A bought microswitch has to lie flat above a circuit board at exactly the height of the lever that presses it. Please design what goes underneath.

From the board's face the lever's middle is at 6.75 mm. The switch is 6.4 mm thick, with its plunger at half thickness and two through holes of 2.35 mm, 9.5 mm apart. The board is 1.6 mm thick and has two holes of the same size and spacing. The switch's pins, 1.2 mm wide across their row, come down in a row 4.1 mm to one side of the holes' centre line and are soldered afterwards, so the switch must not shift or tilt before that. The plunger pushes sideways with up to 1.2 N. Mains parts are close by: V-0 material, please, that stands the heat of soldering. 50,000 a year, put in by hand without glue or screws.

The height follows from the lever: 6.75 less half the switch, 3.2 mm, leaves 3.55 mm. Glass-filled PBT V0 holds that height and stands the soldering nearby, and moulding makes the part in one shot, parted at the face the switch lies on.

Two round feet, 4 mm across, stand under the switch's holes, joined by a web 2 mm wide. That keeps the part slim and about 1.5 mm clear of the row of pins.

Each foot has a peg at both ends, 3 mm up into the switch and 2 mm down through the board. A plain peg would either rattle or jam in a 2.35 mm hole. These are 2.15 mm with three narrow ribs that reach 2.55 mm and crush on the way in, so the switch sits without play until its pins are soldered. Chamfered tips help to start all the pegs by hand.

The part in FreeCAD (millimetres):

```python
"""Switch seat. Z = 0 is the face that the switch lies on; the board's face is at -SEAT_H."""

import math

import FreeCAD as App
import Part
from FreeCAD import Vector

DRAFT = 0.75
PLAY = 0.2
PRESS, CRUSH_W = 0.2, 0.4  # crush ribs of the press fits
SHOULDER_H = 3.5
POINT = 0.2
LEVER_H = 6.5
SWITCH_T = 6.4
SWITCH_PITCH = 9.5
SWITCH_HOLE = 2.35
SEAT_H = SHOULDER_H + (LEVER_H - SWITCH_T) / 2
SEAT_D, SEAT_WEB, PEG_UP, PEG_DOWN = 4, 2, 3, 2  # seat under the switch


def ribbed_peg(hole_d, length):
    """A peg with three crush ribs and a lead-in"""
    peg = Part.makeCylinder((hole_d + PRESS) / 2, length)
    top = [e for e in peg.Edges if e.CenterOfMass.z > length - 0.01]
    peg = peg.makeChamfer(2 * POINT, top)
    core = Part.makeCylinder((hole_d - PLAY) / 2, length)
    rib = Part.makeBox(hole_d, CRUSH_W, length, Vector(0, -CRUSH_W / 2, 0))
    ribs = [rib.rotated(Vector(0, 0, 0), Vector(0, 0, 1), a) for a in (0, 120, 240)]
    return peg.common(core.multiFuse(ribs).removeSplitter()).removeSplitter()


def rectangle(length, width, z):
    """A centred rectangular wire at height z"""
    x, y = length / 2, width / 2
    return Part.makePolygon([
        Vector(-x, -y, z), Vector(x, -y, z), Vector(x, y, z), Vector(-x, y, z), Vector(-x, -y, z),
    ])


inset = SEAT_H * math.tan(math.radians(DRAFT))
seat = Part.makeLoft([
    rectangle(SWITCH_PITCH, SEAT_WEB, 0),
    rectangle(SWITCH_PITCH - 2 * inset, SEAT_WEB - 2 * inset, -SEAT_H),
], True, True)

peg_up = ribbed_peg(SWITCH_HOLE, PEG_UP)
peg_down = ribbed_peg(SWITCH_HOLE, PEG_DOWN).rotated(Vector(0, 0, 0), Vector(1, 0, 0), 180)
posts, pegs = [], []
for x in (-SWITCH_PITCH / 2, SWITCH_PITCH / 2):
    posts.append(Part.makeCone(SEAT_D / 2 - inset, SEAT_D / 2, SEAT_H, Vector(x, 0, -SEAT_H)))
    pegs.append(peg_up.translated(Vector(x, 0, 0)))
    pegs.append(peg_down.translated(Vector(x, 0, -SEAT_H)))

seat = seat.multiFuse(posts).removeSplitter()
seat = seat.multiFuse(pegs).removeSplitter()

result = seat
Part.show(result)
```
